A centrifuge rotor needs a turning wind shield that also catches leaks. Heights are from the shield's outer floor face.

- Hub: 22 mm spigot through the floor; its 33 mm shoulder bears at 2.5 on a 27 x 1.5 O-ring. An M22 x 1 nut clamps from below.
- Six buckets swing inside, on pivots at radius 63 and height 34. Their feet sweep 29.3 mm about the pivots and reach radius 92.6. Keep 1 mm clear.
- Lid: enters from above with a seal ring 190.5 mm across, which needs an upright wall 189.6 across. The ring's middle rests at 47 and may rise 0.5 at speed.
- Room outside: 215 mm across.
- 12,700 rpm, carrying only itself; balanced with the hub in place.
- Washed and autoclaved. 500 a year, and no dedicated press dies.

A deep, thin, round shell at 500 a year suits spinning. 6061 is spun soft from a disc, solution treated and aged to T6, turned all over for balance and anodised.

The spin stresses the wall by density × speed²: 2,700 × (1,330 × 0.0957)² = 44 MPa, whatever its thickness. The alloy yields at about 276. I make the wall 1.7 mm, so the bowl is 193 across.

The outer corner is rounded 28 mm, which spins easily and still passes outside the buckets' sweep. Wall and floor clear the feet by about 2 mm.

The bowl is 50 high. Its top 2 mm opens at 15 degrees to 190.7 across, just wider than the free seal ring, so the ring enters without being cut. Below that the wall is upright, and the seal can rise 0.5 without losing squeeze. The floor is flat and 2.5 thick, with a small bevel round the 22.03 hole to clear the corner under the hub's shoulder.

The part in OpenSCAD (millimetres):

```openscad
// Bowl.

$fn = 240;

EDGE = 0.4;  // broken edges
BURR = 0.2;  // and those of thin rims
BOWL_R = 96.5;
BOWL_H = 50;
BOWL_T = 1.7;
BOWL_ROUND = 28;
FLOOR_T = 2.5;  // with stock for balancing
SEAT_R = BOWL_R - BOWL_T;  // the rim seal bears on the upright wall, so the spin can't wedge the lid up
LEAD_W = 0.55;  // 15 degree lead-in for the rim seal
LEAD_H = 2;
BOWL_HOLE = 22.03;

// Points of a quarter round between a floor at z and a wall at radius wall_r, from floor to wall.
function round_up(wall_r, z, r, steps = $fn / 4) = [
    for (i = [0 : steps])
        let (a = -90 + 90 * i / steps)
        [wall_r - r + r * cos(a), z + r + r * sin(a)]
];

// The same round, from wall to floor.
function round_down(wall_r, z, r) =
    let (p = round_up(wall_r, z, r))
    [for (i = [len(p) - 1 : -1 : 0]) p[i]];

module bowl() {
    rotate_extrude()
        polygon(concat(
            [[BOWL_HOLE / 2, 0]],
            round_up(BOWL_R, 0, BOWL_ROUND),
            [
                [BOWL_R, BOWL_H - BURR],
                [BOWL_R - BURR, BOWL_H],
                [SEAT_R + LEAD_W, BOWL_H],
                [SEAT_R, BOWL_H - LEAD_H]
            ],
            round_down(SEAT_R, FLOOR_T, BOWL_ROUND - FLOOR_T),
            // the bevel clears the corner under the hub's shoulder
            [
                [BOWL_HOLE / 2 + EDGE, FLOOR_T],
                [BOWL_HOLE / 2, FLOOR_T - EDGE]
            ]
        ));
}

bowl();
```
